We need a plate under the nut of a toggle switch, on the painted top of a cast machine body. It protects the paint when the nut is tightened and sets the switch off from the controls round it.

The switch's threaded neck is M12, comes up through the casting, and stands 9 mm above it. Its nut is 15 mm across flats and 2.5 mm thick. Take the neck as the origin. A round socket flange, 40.4 mm across, has its centre 34 mm forward and 7 mm outboard. The flat top ends 16 mm behind the neck and 24.3 mm outboard; inboard it is free.

There is some heat and spatter. 3,000 a year.

This is a flat washer with a visible face, so it is one laser-cut blank with no bends. I use 1.5 mm 5052 aluminium, which does not rust where the nut scratches it. Plate and nut together take 4 mm of the 9 mm neck.

The room sets the outline. Forward, the socket's flange comes within 13.8 mm of the neck; behind, the flat ends at 16 mm. A width of 26 mm, 13 each way, clears the flange by 0.8 mm and the rear edge by 3 mm. Across the machine it is 48 mm long, 24 each way, just inside the flat.

The hole is 12.2 mm, so the neck centres the plate. Corners have a 3 mm radius, and tumbling takes off the cut edges for bare hands.

CAD program (build123d, mm):

```python
"""Switch plate."""

from build123d import *

PLATE_SHEET = 1.5


def outline(plane, points, radius=0):
    with BuildSketch(plane) as sketch:
        turn = sum(a[0] * b[1] - b[0] * a[1] for a, b in zip(points, [*points[1:], points[0]]))
        Polygon(*(points if turn > 0 else points[::-1]), align=None)
        if radius:
            fillet(sketch.vertices(), radius)
    return sketch.sketch


def block(plane, u0, u1, v0, v1, radius=0):
    return outline(plane, [(u0, v0), (u1, v0), (u1, v1), (u0, v1)], radius)


with BuildPart() as part:
    with BuildSketch():
        add(block(Plane.XY, -13, 13, -24, 24, 3))
        Circle(6.1, mode=Mode.SUBTRACT)
    extrude(amount=PLATE_SHEET)

result = part.part
```
